Design the post on which a robot's sprung wheel carrier slides up and down. Heights count from the top of the chassis plate.

The deck's underside is at 162, and the post also holds deck and chassis apart. Both plates have 6.6 mm holes for M6 screws. The carrier has two 12 mm linear ball bushes on this post; with their travel they sweep from 3 to 84. A 3 mm rubber ring, 12 mm bore and 20 mm outside, cushions each end: one lies on the chassis, and the other needs a firm backing at 87. A coil spring, 23 mm inside, surrounds the post from 74 up to the deck.

The carrier puts a tilting moment of 3 N·m on each post in normal running, and 15.6 N·m when the robot tips onto one wheel. Indoor use; 1,200 a year.

Ball bushes run directly on the steel, so the track must be hard and round. I use 100Cr6, turned, induction hardened to 60 HRC where the balls run, and ground to 11.99 mm.

At 87 mm the shank steps up to an 18 mm head. The step backs the upper rubber ring, and the head continues to the deck as a stout spacer with 2.5 mm of room inside the spring. One piece thus guides, stops and props.

Each end has an M6 thread 16 mm deep. The threads are cut before hardening, which reaches only about 1 mm deep and leaves the steel round them soft.

Bending is modest. Even if the whole 15.6 N·m acts where the thread hollows the shank, it gives 15,600 / 159 = 98 MPa.

The part in FreeCAD (millimetres):

```python
"""Guide post."""

import math
import FreeCAD as App
import Part
from FreeCAD import Vector

PITCH = {2: 0.4, 3: 0.5, 4: 0.7, 5: 0.8, 6: 1, 10: 1.5, 22: 1.5}
END_TAP = 16  # depth of the M6 thread in each end
CHASSIS_Z = 61
CHASSIS_T = 8
DECK_Z = 231
BUMP = 5
POST_D = 12
POST_HEAD = 18
CARRIER = (35, 120, 60)
CARRIER_Z = 83
BUSH_PROUD = (1, 5)
BUFFER_T = 3
CHASSIS_TOP = CHASSIS_Z + CHASSIS_T
CARRIER_TOP = CARRIER_Z + CARRIER[2]
POST_SHOULDER = CARRIER_TOP + BUSH_PROUD[1] + BUMP + BUFFER_T


def tan(degrees):
    return math.tan(math.radians(degrees))


def turned(points):
    """A body of revolution about z from its half section."""
    outline = Part.makePolygon([Vector(r, 0, z) for r, z in [*points, points[0]]])
    return Part.Face(outline).revolve(Vector(0, 0, 0), Vector(0, 0, 1), 360)


def end_threads(length):
    """An M6 thread in each end of a bar, with the tap drill's hole beyond it."""
    drill, deep = (6 - PITCH[6]) / 2, END_TAP + 4
    half = [(3, 0), (3, END_TAP), (drill, END_TAP), (drill, deep), (0, deep + drill / tan(59))]
    return [turned([(0, 0), *half]), turned([(0, length), *[(r, length - z) for r, z in half]])]


def post_outside():
    """The shank is ground to h6 for the ball bushes."""
    r, head, shoulder, length = POST_D / 2 - 0.005, POST_HEAD / 2, POST_SHOULDER - CHASSIS_TOP, DECK_Z - CHASSIS_TOP
    return [(r - 0.5, 0), (r, 1), (r, shoulder), (head, shoulder), (head, length - 1), (head - 1, length)]


post = turned([(0, 0), *post_outside(), (0, DECK_Z - CHASSIS_TOP)])
post = post.cut(end_threads(DECK_Z - CHASSIS_TOP))

result = post
Part.show(result)
```
